A suction cup hangs on an upright steel rod, 11.9 mm in diameter, that slides 25 mm up and down in a guide. The guide is a piece of steel tube, 60 mm high with 3 mm walls, and has an 18 mm reamed hole through its top and bottom. We need the bearing between rod and guide.

From below, a coil spring round the rod, 19 mm outside, pushes up on the bearing with 27 to 106 N. On top, a 30 mm washer fixed to the rod comes to rest on the guide and passes 920 N into it; the bearing must not hold it off. Expect scale dust and no regular greasing. The bearing should come out by hand when the cup is off. Four per lifter, so 400 a year.

Brass runs on a steel rod with little grease and turns quickly, so I use C360, turned and reamed in one chucking to keep bore and outside true to each other. The bore is 12 mm, which gives the rod 0.1 mm of clearance.

The body is 17.95 mm in an 18 mm hole, a slip fit. It needs no press or screw, because the spring always pushes it up. A flange at the bottom, 24 mm across and 3 mm thick, stops against the guide and gives the 19 mm spring a seat.

Above the flange the body is 60 mm long. It is guided in both walls and ends level with the guide's top, where the washer lands. A 0.5 mm chamfer at the upper end helps it into the second hole.

The part in build123d (millimetres):

```python
"""Long bush."""

from collections import namedtuple
from build123d import *

Tube = namedtuple("Tube", "w h wall")  # hollow sections, with corners of twice the wall
BUSH_D = 17.95
BUSH_BORE = 12
BUSH_FLANGE_D = 24
BUSH_FLANGE_T = 3
GUIDE = Tube(40, 60, 3)
STANDING, HANGING = (Align.CENTER, Align.CENTER, Align.MIN), (Align.CENTER, Align.CENTER, Align.MAX)
length = GUIDE.h

with BuildPart() as guide:
    Cylinder(BUSH_D / 2, length, align=STANDING)
    Cylinder(BUSH_FLANGE_D / 2, BUSH_FLANGE_T, align=HANGING)
    chamfer(guide.edges().sort_by(Axis.Z)[-1], 0.5)
    Hole(BUSH_BORE / 2)

result = guide.part
```
